Guests look at this part first: the front of the robot's head and neck, 150 a year. It holds the touch screen, a small camera and the stop button, and is wiped daily.

Zero is the column's top end at its front face; y runs backward. The column is 110 by 42, its front corners bevelled 21 by 17, and the neck should grow out of that shape. A 6 mm plate on its end, 2.8 smaller all round, centres you.

The glass is 268 by 198 by 3 with R57 corners, on 1 mm tape. Its face is centred at y = 21, height 212.5, leaning back 25 degrees. A display, 229 by 149, is glued behind it. Four M4 standoffs meet you at y = 13, x = ±24, heights 43 and 93. A rear cover joins at (±70, 72), height 286. The camera's barrel is 17.6, at height 34, its board at y = 5 with screws at x = ±13.5. The stop button has a flatted M16 thread, at height 77. Stay within 25 ahead of the column. Expect 100 N on the screen.

A neck that flares from a bevelled column to a leaning, rounded glass, with bosses inside, is beyond formed sheet. Printing would need sanding and painting 150 times a year. I mould it in ABS, white right through, and accept the tool.

It leaves the mould straight forward, so the bosses are drafted along that line. The glass sits flush in a rebate 4 deep, 3 for the glass and 1 for the tape, with 0.3 of play. The rebate's lower wall falls away toward the front, or the 25 degree lean would lock it in the tool. Behind it a frame 2.5 thick, open by 232 by 153, lets the display through.

The wall is nominally 2.5. Six bosses take melted-in M4 inserts, four for the standoffs and two for the rear cover, so the head can be opened repeatedly. Camera and button each sit on a low round boss that gives them a flat face. The button's panel is 3 thick, and a flat in its hole stops it turning.

The part in CadQuery (millimetres):

```python
"""Head front, drawn at its place on the robot: the column's top end at its front face is at y = -260, z = 965."""

import math
import cadquery as cq

KEY_FLAT = 0.8  # the flat on a panel switch's or socket's thread, which keeps it from turning
SHEET_T = 2
UPRIGHT_W = 110
UPRIGHT_D = 42
UPRIGHT_Y = 218
BEVEL_W, BEVEL_D, BEVEL_R, UPRIGHT_R = 21, 17, 10, 5
OUTER_Y = UPRIGHT_Y + UPRIGHT_D
NECK_Z = 965
HEAD_TILT, HEAD_WALL, HEAD_DRAFT, GLASS_AT = 25, 2.5, 1, (0, -239, 1177.5)
GLASS_W = 268
GLASS_H = 198
GLASS_R = 57
GLASS_T = 3
TAPE_T = 1
REBATE, GLASS_PLAY, FRAME_BACK = GLASS_T + TAPE_T, 0.3, GLASS_T + TAPE_T + HEAD_WALL
DISPLAY_W = 229
DISPLAY_H = 149
SEAM, SEAM_END = [(-238, NECK_Z - 60), (-238, 1020, 60), (-242, 1045, 60), (-248, 1065, 60), (-256, 1085, 10)], -253  # y, z, radius
HEAD_ROWS = [  # front y, z; back y, z; half width; bevel across, deep; bevel radius; back radius
    (-OUTER_Y, NECK_Z, -UPRIGHT_Y, NECK_Z, UPRIGHT_W / 2, BEVEL_W, BEVEL_D, BEVEL_R, UPRIGHT_R),
    (-259.5, 986, -217.5, 996, 58, 22, 18, 12, 7),
    (-261, 1007, -216, 1034, 64, 24, 21, 17, 12),
    (-262.5, 1025.5, -208, 1080, 77, 27, 28, 26, 22),
    (-263.5, 1041.5, -194, 1135, 95.5, 31, 34.5, 38, 36),
    (-265, 1056, -177, 1188, 114.5, 35, 37.5, 48, 48),
    (-267, 1067, -170, 1230, 128.5, 37, 38, 55, 56),
    (-270, 1074, -174, 1251, 134.5, 36.5, 37, 59, 58),
    (-275, 1079.5, -183, 1263, 136.6, 36, 36, 60, 60),
]
RIM_ROW = (-103, 102, 137, 36, 36, 60, 60)  # the last section, flush with the glass: its lower and upper edge on the face, then as above
ROOM_ROWS = [  # the room inside each section, from the half width on; it lies further in where the neck flares
    (52.5, 19.5, 15.5, 7.5, 2.5),
    (55.5, 21, 17, 8.5, 4.5),
    (61.5, 22.5, 20, 14, 10),
    (74, 25.5, 27.5, 25, 19),
    (91.5, 28.5, 33.5, 37.5, 32),
    (110, 32.5, 37, 48, 42.5),
    (125, 35, 39.5, 55.5, 50.5),
    (132, 32.5, 40, 57, 56),
    (134, 29, 40, 58, 58),
    (135, 35, 32, 56, 56),
]
BUTTON_Z = 1042
BUTTON_Y = -270
BUTTON_HOLE = 16
BUTTON_PANEL = 3
EYE_Z, EYE_Y, EYE_HOLE, EYE_PAD, EYE_SCREW_X = 999, -271, 18, -255, 13.5
NECK_GAP = 0.4
SPINE_Y = -226
NECK_SCREWS = [(x, z) for z in (1008, 1058) for x in (24, -24)]  # x, z
NECK_STANDOFF = 20
CROWN_SCREWS = [(70, 1251), (-70, 1251)]
CROWN_Y = -188


def leaning(origin, tilt):
    """A face that looks forward and leans back: x across, y up the face, z out of it."""
    return cq.Plane(origin, (1, 0, 0), (0, -math.cos(math.radians(tilt)), math.sin(math.radians(tilt))))


FACE = leaning(GLASS_AT, HEAD_TILT)
FORE = (0, -1, 0)


def rounded(workplane, corners):
    """A closed outline through (x, y) or (x, y, radius) corners."""
    spots = []
    for k, (x, y, *r) in enumerate(corners):
        here = cq.Vector(x, y)
        if not r:
            spots.append([here])
            continue
        back, on = ((cq.Vector(*corners[i % len(corners)][:2]) - here).normalized() for i in (k - 1, k + 1))
        half = back.getAngle(on) / 2
        leg = r[0] / math.tan(half)
        spots.append([here + back * leg, here + (back + on).normalized() * (r[0] / math.sin(half) - r[0]), here + on * leg])
    outline = workplane.moveTo(spots[0][0].x, spots[0][0].y)
    for before, spot in zip([spots[0][:1]] + spots, spots):
        if (spot[0] - before[-1]).Length > 1e-6:
            outline = outline.lineTo(spot[0].x, spot[0].y)
        if len(spot) == 3:
            outline = outline.threePointArc(spot[1], spot[2])
    return outline.close()


def both_sides(half):
    """The corners of an outline that is symmetric about x = 0, from those of its +x half."""
    return half + [(-x, *rest) for x, *rest in half[::-1]]


def keyed(workplane, d, play=0.0):
    """A round of diameter d with a flat at +y, grown by play."""
    r, corner = d / 2 + play, 4.2
    flat = r - KEY_FLAT
    y = flat - corner
    x = math.sqrt((r - corner) ** 2 - y**2)
    out = r / (r - corner)
    return (
        workplane.moveTo(-x, flat)
        .lineTo(x, flat)
        .tangentArcPoint((x * out, y * out), relative=False)
        .threePointArc((0, -r), (-x * out, y * out))
        .tangentArcPoint((-x, flat), relative=False)
        .close()
    )


def turned(profile):
    """A half section (radius, z), revolved about z."""
    return rounded(cq.Workplane("XZ"), profile).revolve(360, (0, 0), (0, 1)).val()


def upright_section(plane, half, deep, across, bevel, r, back):
    """The bevelled section of the column and the neck: outer face on y = 0, inner face on y = deep."""
    corners = [(half - across, 0, r), (half, bevel, r), (half, deep, back)]
    return rounded(cq.Workplane(plane), both_sides(corners)).val()


HALF_T = SHEET_T / 2


def kink(plane, depth, y):
    """Where an upright line at y meets the plane that lies depth behind a leaning face."""
    spot = plane.toWorldCoords((0, 0, -depth))
    return (y, spot.z + (y - spot.y) * plane.yDir.z / plane.yDir.y)


def edge_on(plane, up, depth):
    spot = plane.toWorldCoords((0, up, -depth))
    return (spot.y, spot.z)


def head_body(wall=0.0):
    """One loft from the column's section to the glass, through sections that fan over by 65 degrees; with wall, the room inside."""
    rows = [*HEAD_ROWS, (*edge_on(FACE, RIM_ROW[0], 0), *edge_on(FACE, RIM_ROW[1], 0), *RIM_ROW[2:])]
    sections, across = [], cq.Vector(1, 0, 0)
    for k, (fy, fz, by, bz, *outside) in enumerate(rows):
        front, back = cq.Vector(0, fy, fz), cq.Vector(0, by, bz)
        along = (back - front).normalized()
        if 0 < k < len(rows) - 1:
            run = [b - a for a, b in zip(rows[k - 1], rows[k + 1])]
            front = front + cq.Vector(0, *run[0:2]).normalized().cross(across) * wall
            back = back - cq.Vector(0, *run[2:4]).normalized().cross(across) * wall
        elif wall:
            past = across.cross(along) * (1.0 if k else -1.0)
            front, back = front + along * wall + past, back - along * wall + past
        half, *corners = ROOM_ROWS[k] if wall else outside
        plane = cq.Plane(front, across, across.cross(back - front))
        sections.append(upright_section(plane, half, (back - front).Length, *corners))
    return cq.Solid.makeLoft(sections)


def across_head(corners):
    """A side view (y, z), drawn out across the whole head."""
    return rounded(cq.Workplane("YZ", origin=(-200, 0, 0)), corners).extrude(400)


def before_seam():
    """All that lies in front of the seam, which follows the head's outline as seen from the front, and then the back of the glass's frame."""
    return across_head([*SEAM, kink(FACE, FRAME_BACK, SEAM_END), edge_on(FACE, 180, FRAME_BACK), (-350, 1350), (-350, SEAM[0][1])])


def below_neck():
    """Both halves end in a drafted face."""
    y, rise = SEAM[0][0], 120 * math.tan(math.radians(HEAD_DRAFT))
    return across_head([(y - 120, NECK_Z - 60), (y - 120, NECK_Z + NECK_GAP + rise), (y, NECK_Z + NECK_GAP), (y + 120, NECK_Z + NECK_GAP + rise), (y + 120, NECK_Z - 60)])


def on_neck(spot, y):
    return cq.Location(cq.Plane((spot[0], y, spot[1]), (1, 0, 0), FORE))


def on_face(depth, width, height, r, drop=0):
    """A rounded rectangle that lies depth behind the face, with its lower edge moved down by drop."""
    corners = [(width / 2, -height / 2 - drop, r), (width / 2, height / 2, r)]
    return rounded(cq.Workplane(FACE).workplane(offset=-depth), both_sides(corners)).val()


def taper(length):
    return length * math.tan(math.radians(HEAD_DRAFT / 2 + 0.1))


BUTTON, EYE_BOSS = on_neck((0, BUTTON_Z), BUTTON_Y), on_neck((0, EYE_Z), EYE_Y)
NECK_BOSSES = [on_neck(spot, SPINE_Y - HALF_T - NECK_STANDOFF) for spot in NECK_SCREWS]
CROWN_BOSSES = [on_neck(spot, CROWN_Y) for spot in CROWN_SCREWS]
EYE_BOSSES = [on_neck((s * EYE_SCREW_X, EYE_Z), EYE_PAD) for s in (1, -1)]


def head_front_features():
    """The front half's outside, the room in it, its cored bosses and its openings; it is drawn from the mould along y."""
    outside = (
        cq.Workplane(obj=head_body())
        .union(turned([(0, 0), (12.5, 0, 4), (22, -8.5, 20), (29, -11.5), (0, -12)]).moved(EYE_BOSS))
        .union(turned([(0, 0), (12, 0, 3), (15, -4.5, 8), (22, -8.6), (0, -9)]).moved(BUTTON))
        .cut(below_neck())
    )
    frame = cq.Workplane(FACE).workplane(offset=-FRAME_BACK).rect(400, 400).extrude(50)
    room = (  # in both halves the bosses meet the wall without a radius
        cq.Workplane(obj=head_body(HEAD_WALL))
        .cut(frame)
        .union(turned([(0, -HEAD_WALL), (11.3, -HEAD_WALL), (20.5, -10.7), (24, -15), (0, -15)]).moved(EYE_BOSS))
        .union(turned([(0, -BUTTON_PANEL), (11, -BUTTON_PANEL), (13.3, -6.4), (21, -11), (21.5, -14), (0, -14)]).moved(BUTTON))
    )
    for_insert = turned([(2.5, 0), (4.5, 0), (4.5 + taper(48), 48), (2.4 - taper(56), 48), (2.4, 7), (2.5, 7)])
    for_screw = turned([(1.15, 0), (2.9, 0), (2.9 + taper(15), 15), (1.15 - taper(15), 15)])
    bosses = [for_insert.moved(place) for place in NECK_BOSSES + CROWN_BOSSES] + [for_screw.moved(place) for place in EYE_BOSSES]
    display = cq.Solid.extrudeLinear(on_face(FRAME_BACK, DISPLAY_W + 3, DISPLAY_H + 4, 3), [], cq.Vector(*FORE) * 5)
    rebate = [
        on_face(depth, GLASS_W + 2 * (GLASS_PLAY + draft), GLASS_H + 2 * (GLASS_PLAY + draft), GLASS_R + GLASS_PLAY + draft, drop)
        for depth, draft, drop in ((REBATE, 0, 0), (0, 0.1, 2))  # the glass's rebate; its lower wall falls away along the pull
    ]
    window = cq.Workplane(obj=display).union(cq.Solid.makeLoft(rebate, True))
    button_panel = cq.Workplane(cq.Plane((0, BUTTON_Y + BUTTON_PANEL, BUTTON_Z), (1, 0, 0), FORE))
    button_hole = keyed(button_panel, BUTTON_HOLE, 0.15).extrude(BUTTON_PANEL + 1, taper=-HEAD_DRAFT)
    eye_hole = turned([(0, 1), (EYE_HOLE / 2, 1), (EYE_HOLE / 2, -HEAD_WALL), (0, -HEAD_WALL)]).moved(EYE_BOSS)
    return outside, room, bosses, [window, eye_hole, button_hole]


outside, room, bosses, openings = head_front_features()
behind = cq.Workplane("XY", origin=GLASS_AT).box(380, 190, 500).cut(before_seam())
head = outside.cut(room.union(behind).cut(cq.Workplane().newObject(bosses)))
for opening in openings:
    head = head.cut(opening)

result = head
```
